When a softener has sucked its brine tank nearly empty, air must not follow the brine into the valve. This part sits at the foot of the pickup tube and closes the way in time. Datum: the tube's axis; heights from the part's underside.

- Pickup tube: 10 mm outside, 7 mm bore, cemented in with its end at 3 mm.
- Float: a hollow polypropylene ball, 13 mm, 0.7 g, dropped in from above before a cap is cemented on.
- A hollow foot, cemented underneath, joins this part's two openings. Its outline is a 34 x 20 mm slot shape, from x −26 to +8.
- Well: 81 mm inside; its axis is 22 mm from the tube's, toward −x.
- Flow: about 2 L/min, down through the check and up the tube; refill water comes back the same way.
- Salt grains must stay out. Saturated brine; 20,000 a year.

The ball displaces 1.15 cm³ and weighs 0.7 g, so it floats until the level falls and then settles on a seat. That needs a cage beside the tube, and I put its axis 16 mm away, within the foot's outline.

PVC stands brine and takes cement. The cage is 20 mm outside and 72 mm high. Its bore widens from 14.6 to 16 mm, so the 13 mm ball can't stick. The seat is a 90° cone from 8 to 10 mm; the ball touches it at 13 × cos 45° = 9.2 mm.

Eleven rows of slits open the cage on both sides. Their draft widens them from 9 x 1.2 mm at the cage's axis to about 9.2 x 1.4 mm in its wall, so grains finer than 1.4 mm can pass. Together they give about 280 mm², seven times the tube's bore, so a few clogged slits don't matter. But salt grains must stay out, and here the part as drawn fails: the slits must narrow to 0.3 mm at the axis, which makes about 0.5 mm in the wall, in 22 rows 2 mm apart. That still gives about 190 mm², five times the tube's bore. Only salt dust then gets through, and it dissolves in the injector's water. They all run the same way, and the mould's halves form them without extra slides. Refill water lifts the ball off again. The tube's socket is 15 mm deep and slightly tapered.

The model, in CadQuery:

```python
"""Air check."""

import math
import cadquery as cq

TUBE_D = 10
TUBE_BORE = 7
CHECK_X = -16
CAGE_D = 20
CAGE_BORE = 16
CAGE_H = 72
CHECK_SEAT = 8
CHECK_DECK = 3
CHECK_SOCKET = 18
SLIT, SLIT_PITCH = 1.2, 4  # in the air check's cage


def slope(length, degrees):
    return length * math.tan(math.radians(degrees))


def turn(rows, x=0):
    """A solid of revolution through rows of (diameter, height)."""
    points = [(0, rows[0][1]), *((d / 2, z) for d, z in rows), (0, rows[-1][1])]
    return (
        cq.Workplane("XZ", origin=(x, 0, 0))
        .polyline(points)
        .close()
        .revolve(360, (0, 0, 0), (0, 1, 0))
    )


def slit(width, height, reach):
    """A window right through the cage, drafted both ways from the middle."""
    growth = 2 * slope(reach, 0.7)
    return (
        cq.Workplane("XZ", origin=(CHECK_X, 0, 16))
        .rect(width, height)
        .workplane(offset=reach)
        .rect(width + growth, height + growth)
        .loft(ruled=True)
        .mirror("XZ", union=True)
    )


def socket(d, floor, mouth):
    """The rows of a tapered socket for a cemented pipe."""
    return [(d + 0.05, floor), (d + 0.05 + 2 * slope(abs(mouth - floor), 0.55), mouth)]


cage_core = turn(
    [
        (CHECK_SEAT, 0),
        (CHECK_SEAT, CHECK_DECK - 1),
        (CHECK_SEAT + 2, CHECK_DECK),
        (CAGE_BORE - 1.4, CHECK_DECK),
        (CAGE_BORE, CAGE_H),
    ],
    CHECK_X,
)
tube_core = turn(
    [(TUBE_BORE, 0), (TUBE_BORE, CHECK_DECK), *socket(TUBE_D, CHECK_DECK, CHECK_SOCKET)]
)

deck = (
    cq.Workplane("XY")
    .center(CHECK_X / 2 - 1, 0)
    .slot2D(-CHECK_X - 2 + CAGE_D, CAGE_D)
    .extrude(CHECK_DECK - 1)
)
cage = cq.Workplane("XY", origin=(CHECK_X, 0, 0)).circle(CAGE_D / 2).extrude(CAGE_H)
tube = cq.Workplane("XY").circle(15 / 2).extrude(CHECK_SOCKET)

check = deck.union(cage).union(tube).cut(cage_core).cut(tube_core)

window = slit(9, SLIT, CAGE_D / 2 + 1)
for k in range(11):
    check = check.cut(window.translate((0, 0, k * SLIT_PITCH)))

result = check
```
